This housing is the elbow of a six-axis milling arm. It hangs on a 900 mm lower arm, so its weight loads the shoulder.

Datum: elbow axis along y; x forward, y left, z up.
- Elbow reducer, from the right: face y −90, flange 236, pilot 184 × 34, sixteen M10 on 210, a 10 mm pin at the top of that circle.
- Its motor, from the left: face y −30, pilot 110 × 4, M10 at ±62, 148 square. A cup covers it: face y 112, six M5 on 254.
- Forearm gear unit: face x 135, centre z 175. Eight M10 at (y, z from centre) ±97/100, ±102/35, ±100/−42, ±45/−104; two 8 mm dowels at −103/−4 and 103/68. Its 76 mm square motor reaches back to x 11, at y 22, z 273, and must stay accessible.
- Cables enter through the front at z 21, under a hood with M5 screws at y ±60, z 2 and 40.
- M8 fixings on the right, at (x, z): three for a mast, on a face at y −103, at −22/205, −22/270 and 22/270; two for a box's bracket, on a face at y −118, at 84/210 and 84/268.
- Peak torque 3,600 N m. 200 a year.

Each kilogram here costs 0.9 × 9.81 = 9 N m at the shoulder, so the housing is cast in A356; iron would weigh about 2.6 times as much. Sand casting with one core suits 200 a year and this hollow shape. The core leaves through the motor's mouth, the front opening and a rear window, through which the forearm's motor is then unplugged. Only its two lower screws can be reached that way: the upper two lie at z 303, 32 mm above the window's edge, so to change the motor the gear unit must come off the front with it.

A round barrel of radius 136 takes reducer and motor back to back on a common floor, 24 mm thick and milled on both faces, which leaves 2 mm free behind the reducer. The motor's M10 × 35 screws pass its 20 mm flange and reach 15 mm into the floor. Threads 20 mm deep would need holes drilled 24.5 mm deep, which break through into the reducer's room and let its lubricant out along the screws. With 16 mm of thread the holes end 22 mm down, points included, and 2 mm of metal keeps the room shut. A floor of 21 mm would be too thin even for these; the 3 mm more weigh 0.17 kg, or 1.5 N m at the shoulder. The upper body's roof and left wall are 8 mm thick.

The torque puts 3,600 / 0.105 / 16 = 2.1 kN on each reducer screw. At the front it tips the gear unit about its lower edge, with about 5 kN on each top screw; a 28 mm flange gives those M10 threads 26 mm of depth.

Raised pads for mast and box keep the milling small. All faces are reached from four sides, and a 44 mm bore lets the cables in.

The part in CadQuery (millimetres):

```python
"""Arm housing."""

import math
import cadquery as cq

ELBOW_OFFSET = 175
DRAFT = 1.5
STOCK = 3
PITCH = {5: 0.8, 8: 1.25, 10: 1.5}
DRILL_POINT = 140
FIXTURE_D = 9

BELLY_R, BELLY_WALL, BELLY_SEAT, BELLY_END = 136, 11, -90, 112
MOTOR_3_Y = -30
HOUSING_BACK, HOUSING_FRONT, HOUSING_SIDE, HOUSING_WALL = -130, 135, -103, 8
HOUSING = [  # x, bottom, top, half width, bevel
    (-140, 72, 294, 92, 30), (-60, 40, 312, 97, 34), (40, 30, 325, 100, 38), (125, 30, 329, 102, 40)]
CASE_HALF = [(60, -120, 20), (115, -58, 20), (115, 112, 20), (70, 157, 20)]  # y, z from axis 4, corner radius
CASE_SCREWS = [(s * y, z) for y, z in ((97, 100), (102, 35), (100, -42), (45, -104)) for s in (1, -1)]
CASE_DOWELS = [(-103, -4), (103, 68)]
HOOD_HALF = 52
HOOD_Z = (-10, 52)


def polar(radius, angles):
    return [(radius * math.cos(math.radians(a)), radius * math.sin(math.radians(a))) for a in angles]


def ring(pcd, count, start=0.0):
    return polar(pcd / 2, [start + 360 * k / count for k in range(count)])


def four(u, v):
    return [(u, v), (-u, v), (-u, -v), (u, -v)]


# The bought reducer and the motor that are mounted in the belly
REDUCER_FLANGE_D, REDUCER_PILOT_D, REDUCER_PILOT_H = 236, 184, 34
REDUCER_M, REDUCER_SCREWS = 10, ring(210, 16, 11.25)
REDUCER_DOWEL_D, REDUCER_DOWEL = 10, [(105, 0)]
MOTOR_PILOT_D, MOTOR_PILOT_H, MOTOR_MOUNT, MOTOR_M = 110, 4, 62, 10


def outline(work, corners):
    """A closed wire on a workplane through corners (u, v) or (u, v, radius)."""
    points, ends = [cq.Vector(c[0], c[1]) for c in corners], []
    for k, (corner, p) in enumerate(zip(corners, points)):
        back, on = (points[k - 1] - p).normalized(), (points[(k + 1) % len(points)] - p).normalized()
        radius, half = corner[2] if len(corner) > 2 else 0, back.getAngle(on) / 2
        reach = radius / math.tan(half)
        middle = p + (back + on).normalized() * (radius / math.sin(half) - radius) if radius else None
        ends.append((p + back * reach, middle, p + on * reach))
    last = ends[0][0]
    work = work.moveTo(last.x, last.y)
    for start, middle, end in ends:
        if (start - last).Length > 1e-6:
            work = work.lineTo(start.x, start.y)
        if middle is not None:
            work = work.threePointArc((middle.x, middle.y), (end.x, end.y))
        last = end
    return work.close()


def rectangle(u0, u1, v0, v1, radius=0):
    return [(u0, v0, radius), (u1, v0, radius), (u1, v1, radius), (u0, v1, radius)]


def mirrored(half):
    """A whole outline from its half at positive u."""
    return [*half, *[(-c[0], *c[1:]) for c in reversed(half)]]


def turned(profile, at=cq.Plane.XY()):
    """A body of revolution about the z axis of at, from corners (radius, z)."""
    half_plane = cq.Plane(at.origin, at.xDir, at.yDir * -1)
    return outline(cq.Workplane(half_plane), profile).revolve(360, (0, 0), (0, 1))


def prism(corners, z0, z1, at="XY"):
    return outline(cq.Workplane(at).workplane(offset=z0), corners).extrude(z1 - z0)


def inset(corners, by):
    """The outline moved in by a distance; corner radii stay."""
    points, moved = [cq.Vector(c[0], c[1]) for c in corners], []
    inward = math.copysign(1, sum(a.cross(b).z for a, b in zip(points, points[1:] + points[:1])))
    for k, (corner, p) in enumerate(zip(corners, points)):
        a, b = [cq.Vector(0, 0, inward).cross(way.normalized()) for way in (p - points[k - 1], points[(k + 1) % len(points)] - p)]
        q = p + (a + b) * (by / (1 + a.dot(b)))
        moved.append((q.x, q.y, *corner[2:]))
    return moved


def stacked(levels, at="XY"):
    """A ruled body through outlines at heights: [(z, corners), ...]."""
    wires = [outline(cq.Workplane(at).workplane(offset=z), corners).val() for z, corners in levels]
    return cq.Workplane(obj=cq.Solid.makeLoft(wires, True))


def tapered(corners, z0, z1, at="XY", parting=0.0, draft=DRAFT):
    """A prism with draft, widest at the parting."""
    heights = sorted({z0, z1, min(max(parting, min(z0, z1)), max(z0, z1))})
    nearest = min(abs(z - parting) for z in heights)
    return stacked([(z, inset(corners, (abs(z - parting) - nearest) * math.tan(math.radians(draft)))) for z in heights], at)


def flowing(rows, section, count=6):
    """A smooth loft along X. The rows are laid out at even steps on curves that never overshoot them."""
    steps = [math.hypot(b[0] - a[0], max(abs(v - u) for u, v in zip(a[1:], b[1:]))) for a, b in zip(rows, rows[1:])]
    rates = [[(v - u) / h for u, v in zip(a, b)] for a, b, h in zip(rows, rows[1:], steps)]
    slopes = [rates[0], *([2 * p * q / (p + q) if p * q > 0 else 0 for p, q in zip(a, b)] for a, b in zip(rates, rates[1:])), rates[-1]]
    wires = []
    for i in range(count):
        s, k = i * sum(steps) / (count - 1), 0
        while k < len(steps) - 1 and s > steps[k]:
            s, k = s - steps[k], k + 1
        t, h = s / steps[k], steps[k]
        wires.append(section(*[(1 + 2 * t) * (1 - t) ** 2 * a + t * (1 - t) ** 2 * h * p + t * t * (3 - 2 * t) * b + t * t * (t - 1) * h * q
                               for a, b, p, q in zip(rows[k], rows[k + 1], slopes[k], slopes[k + 1])]))
    return cq.Workplane(obj=cq.Solid.makeLoft(wires))


def right_at(y, x=0.0, z=0.0):
    return cq.Plane((x, y, z), (0, 0, 1), (0, -1, 0))  # u = z, v = -x


def left_at(y, x=0.0, z=0.0):
    return cq.Plane((x, y, z), (0, 0, 1), (0, 1, 0))  # u = z, v = x


def front_at(x, y=0.0, z=0.0):
    return cq.Plane((x, y, z), (0, 1, 0), (1, 0, 0))  # u = y, v = z


def back_at(x, y=0.0, z=0.0):
    return cq.Plane((x, y, z), (0, 1, 0), (-1, 0, 0))  # u = y, v = -z


def turned_over(points):
    return [(p[0], -p[1], *p[2:]) for p in points]


SIDE_VIEW = "XZ"  # u = x, v = z, heights toward -y
CENTRE = [(0, 0)]


def repeated(cutter, points):
    return [cutter.val().moved(cq.Location((u, v, 0))) for u, v in points]


def drill_tip(d, z, angle=DRILL_POINT):
    return [(d / 2, z), (0, z - d / 2 / math.tan(math.radians(angle / 2)))]


def facing(size, stock=7):
    """A flat face inside a circle (a diameter) or a rectangle (u0, u1, v0, v1)."""
    if isinstance(size, tuple):
        return [prism(rectangle(*size), 0, stock).val()]
    return [cq.Workplane("XY").circle(size / 2).extrude(stock).val()]


def seat(d, depth, points=CENTRE, top=0, lead=0.8):
    """A flat-bottomed bore with a lead-in."""
    r = d / 2
    mouth = [(r + lead, top), (r, top - lead)] if lead else [(r, top)]
    return repeated(turned([(0, top), *mouth, (r, top - depth), (0, top - depth)]), points)


def pocket(corners, depth, top=0):
    return [prism(corners, top - depth, top).val()]


def drilled(d, points, depth):
    return repeated(turned([(0, 0), (d / 2, 0), *drill_tip(d, -depth)]), points)


def tapped(m, points, depth, top=0):
    pitch, end = PITCH[m], top - depth
    core_d = round(m - pitch + 0.001, 1)
    steps = [(0, top), (m / 2, top), (m / 2, end), (core_d / 2, end)]
    return repeated(turned([*steps, *drill_tip(core_d, end - 3 * pitch)]), points)


def reamed(d, points, depth, lead=0.4):
    r, core_d = d / 2, d - 0.2
    steps = [(0, 0), (r + lead, 0), (r, -lead), (r, -depth), (core_d / 2, -depth)]
    return repeated(turned([*steps, *drill_tip(core_d, -depth - 0.5)]), points)


def machine(body, sides):
    """Cuts the features out of the part, one direction after the other."""
    for plane, cutters in sides:
        tools = [cutter.moved(cq.Location(plane)) for cutter in cutters]
        body = body.cut(cq.Workplane("XY").newObject(tools), clean=False)
    return body


def fixture_holes(plane, points, depth, d=FIXTURE_D):
    """Holes right through, by which a casting is screwed down for milling"""
    return plane, drilled(d, points, depth)


SEAT_3 = right_at(BELLY_SEAT)
CUP_SCREWS = ring(254, 6, 30)
REAR_COVER = mirrored([(90, 80, 12), (90, 262, 12), (60, 291, 12)])
REAR_SCREWS = [(s * y, z) for y, z in ((78, 96), (80, 180), (62, 272)) for s in (1, -1)]
HOOD_SCREWS = [(s * (HOOD_HALF + 8), z) for z in (2, 40) for s in (1, -1)]
HOOD_MID = sum(HOOD_Z) / 2
BOX_SCREWS, MAST_SCREWS = [(z, -84) for z in (210, 268)], [(205, 22), (270, 22), (270, -22)]
SIDE_HOLES, BELLY_HOLES = [(160, 90), (205, 85), (250, 85), (160, -70), (160, 0)], [(70, -60), (20, -60)]
SIDE_FIXTURE = fixture_holes(right_at(-110), SIDE_HOLES, 220)
BRACKET_Y, RIB_Y = -118, -142  # the box bracket's boss stands 3 further out than the gear unit's flange; the rib ends 5 short of the lower arm, which swings past on the right
RIB_FIXTURE = fixture_holes(front_at(HOUSING_FRONT + 5), [(RIB_Y + 12, z) for z in (116, 134, 152)], 40)
BELLY_FIXTURE = fixture_holes(front_at(HOUSING_FRONT + 5), BELLY_HOLES, 280)
FLOOR_FIXTURE = fixture_holes(right_at(BELLY_SEAT - STOCK), polar(112, (90, 135, 180, 225, 270)), 72)  # push rods go through them to ease the reducer out
HOUSING_SIDES = [
    SIDE_FIXTURE, RIB_FIXTURE, BELLY_FIXTURE, FLOOR_FIXTURE,
    # right
    (SEAT_3, [
        *facing(REDUCER_FLANGE_D + 8, stock=20),  # reducer face
        *seat(REDUCER_PILOT_D, REDUCER_PILOT_H + 2),  # reducer pilot H7
        *tapped(REDUCER_M, REDUCER_SCREWS, 20),  # reducer screws
        *reamed(REDUCER_DOWEL_D, REDUCER_DOWEL, 1.5 * REDUCER_DOWEL_D),  # reducer dowel
        *pocket(rectangle(180, 300, -47, 55, 10), 5, BELLY_SEAT - HOUSING_SIDE + 5),  # mast pad
        *tapped(8, MAST_SCREWS, 19, BELLY_SEAT - HOUSING_SIDE),  # mast
        *pocket(rectangle(180, 300, -118, -48, 10), 5, BELLY_SEAT - BRACKET_Y + 5),  # bracket pad
        *tapped(8, BOX_SCREWS, 19, BELLY_SEAT - BRACKET_Y)]),  # box bracket
    # left
    (left_at(BELLY_END), [
        *facing(2 * BELLY_R + 8, stock=6),  # cup face
        *seat(205, 5, top=MOTOR_3_Y - BELLY_END + 5, lead=0),  # motor face
        *seat(MOTOR_PILOT_D, MOTOR_PILOT_H + 2, top=MOTOR_3_Y - BELLY_END),  # motor pilot H7
        *tapped(MOTOR_M, four(MOTOR_MOUNT, MOTOR_MOUNT), 16, MOTOR_3_Y - BELLY_END),  # blind: their points end 2 short of the reducer's room
        *tapped(5, CUP_SCREWS, 10)]),  # motor cup
    # front
    (front_at(HOUSING_FRONT, 0, ELBOW_OFFSET), [
        *facing((-122, 122, -ELBOW_OFFSET - 20, 165)),  # gear case face
        *seat(44, 32, [(0, HOOD_MID - ELBOW_OFFSET)]),  # harness way
        *tapped(10, CASE_SCREWS, 26),  # gear case screws
        *reamed(8, CASE_DOWELS, 12),  # gear case dowels
        *tapped(5, [(y, z - ELBOW_OFFSET) for y, z in HOOD_SCREWS], 10)]),  # hood
    # back
    (back_at(HOUSING_BACK), [
        *facing((-122, 122, -302, -62)),  # cover face
        *tapped(5, turned_over(REAR_SCREWS), 10)])]  # rear cover


def housing_section(x, bottom, top, half, bevel, right=None):
    right, fall = right or -half, math.tan(math.radians(DRAFT + 0.5))
    corners = [(right, bottom + 3, 14), (0, bottom), (half, bottom + 3, 14), (half, top - bevel - 2, 20), (half - bevel, top - fall * (half - bevel), 20),
               (0, top), (right + bevel, top + fall * (right + bevel), 20), (right, top - bevel - 2, 20)]
    return outline(cq.Workplane("YZ").workplane(offset=x), corners).val()


# The outer body with its machining stock
belly, flange_back = left_at(0), HOUSING_FRONT - 28
flange = [(0, ELBOW_OFFSET - 124), *[(y, z + ELBOW_OFFSET, r) for y, z, r in CASE_HALF[:3]], (70, ELBOW_OFFSET + 155.5, 20), (0, ELBOW_OFFSET + 157)]
flange = flange + [(-c[0], *c[1:]) for c in reversed(flange[1:-1])]
pilot, floor = REDUCER_PILOT_D / 2 - STOCK, BELLY_SEAT + REDUCER_PILOT_H + 2 - STOCK  # the floor is milled with the pilot bore
outer = (
    flowing(HOUSING, housing_section)
    .union(prism(flange, flange_back - 2, HOUSING_FRONT + 9, "YZ")
           .intersect(tapered(rectangle(flange_back - 2, 200, 0, 400), -130, 130, SIDE_VIEW, draft=1.1)))
    .union(tapered(rectangle(90, 150, HOOD_Z[0] - 4, 90, 4), -HOOD_HALF - 18, HOOD_HALF + 18, SIDE_VIEW))
    .intersect(tapered(rectangle(HOUSING_BACK - 5, HOUSING_FRONT + 5, -200, 400), -130, 130, SIDE_VIEW, draft=1.1))
    .union(turned([(0, BELLY_SEAT - STOCK), (BELLY_R - 2.5, BELLY_SEAT - STOCK), (BELLY_R, 0), (BELLY_R - 2.5, BELLY_END + STOCK), (0, BELLY_END + STOCK)], belly))
    .union(tapered(rectangle(-45, 41, 188, 286, 12), 80, -HOUSING_SIDE + STOCK, SIDE_VIEW, draft=4))
    .union(tapered(rectangle(54, 112, 188, 286, 12), 80, -BRACKET_Y + STOCK, SIDE_VIEW, draft=4))
    .union(stacked([(0, rectangle(106, 138, 56, 172, 5)), (100, rectangle(108, 135.5, 66, 168, 5)), (-RIB_Y, rectangle(111, 134, 100, 165, 5))], SIDE_VIEW))  # rib, with a sloping underside
    .cut(turned([(0, -120), (REDUCER_FLANGE_D / 2 + 1, -120), (REDUCER_FLANGE_D / 2, BELLY_SEAT - STOCK - 0.5), (pilot, BELLY_SEAT - STOCK - 0.5), (pilot - 1, floor, 3), (0, floor)], belly))
)

# The core that hollows it, which runs out into its prints
wall = HOUSING_WALL
rows = [(x, bottom + 14, top - wall, half - wall, bevel - 4, HOUSING_SIDE + 16) for x, bottom, top, half, bevel in
        [(HOUSING_BACK + 14, 64, 299, 93, 31), *HOUSING[1:3], (flange_back, 30, 328, 101, 40)]]
inside, rim = BELLY_R - BELLY_WALL, 121.5
mouth = mirrored([(62, ELBOW_OFFSET - 72, 12), (84, ELBOW_OFFSET - 45, 12), (84, ELBOW_OFFSET + 122, 8), (62, ELBOW_OFFSET + 145, 8)])
core = (
    flowing(rows, housing_section)
    .cut(cq.Workplane(belly).workplane(offset=-120).circle(BELLY_R - 3).extrude(MOTOR_3_Y + STOCK + 120))
    .union(turned([(0, -125), (30, -125), (32, MOTOR_3_Y + STOCK), (inside - 1, MOTOR_3_Y + STOCK, 6), (inside - 1, BELLY_END - 26), (rim, BELLY_END - 16), (rim - 1.5, BELLY_END + 40), (0, BELLY_END + 40)], belly))
    .union(prism(mouth, 60, HOUSING_FRONT + 20, "YZ"))
    .union(prism(inset(REAR_COVER, 20), HOUSING_BACK - 20, HOUSING_BACK + 40, "YZ"))
)

result = machine(outer.cut(core), HOUSING_SIDES)
```
